Design the spacer that stops a transformer coil from sliding along its core leg on the side away from the core window, one at each end of each of two coils, 4,000 a year. It fills the 33 mm between an earthed steel clamp and the coil's end; measured from the coil's centre, the clamp's lip is flat from 69.5 to 79.5 mm towards the rear, and over that strip the coil offers two insulating collars, one from about 44 to 55 mm sideways and one from about 67 to 79 mm, while the winding's leads pass through a hole whose edge is at 44 mm. The coil weighs about 11 kg and the truck may jolt it at 2 g, the winding averages up to 190 °C in a class 220 system, and the whole assembly is varnished and baked.

This is a strut in compression, so a plain rectangular block does the job: 40 x 12 mm in plan and 33 mm high. The 40 mm runs from 44 to 84 mm off the coil's centre. That reaches across both collars, so neither winding can creep past the other, and it stops at the edge of the lead hole. The 12 mm covers the flat of the clamp's lip and ends flush with its edge.

If one block took the whole jolt, 11 x 9.81 x 2 = 216 N, on the outer collar alone, about 12 x 10 mm, the pressure would be 1.8 MPa, which is small for this material.

It is sawn from high-temperature pultruded glass-polyester bar of 40 x 12 mm. The saw cut sets the only dimension that has to fit, the height, and the glass fibres run along the load. A steel block would carry earth up to the collars and beside the leads. The varnish bonds it in place.

CAD program (OpenSCAD, mm):

```openscad
// Coil block.

$fn = 96;

bridge_top = 317;
pad_t = 10;
window_h = 256;
core_z = 567;
clamp_h = 80;
insulator_t = 1;
block_l = 40;
block_t = 12;
clamp_bottom = bridge_top + pad_t;
coil_h = window_h - 2 * insulator_t;
block_h = core_z - coil_h / 2 - clamp_bottom - clamp_h;

// The yokes hold a coil's window side from both ends; blocks on the rear clamps' lips hold both collars of its outer side
translate([-block_l / 2, -block_t / 2, 0])
    cube([block_l, block_t, block_h]);
```
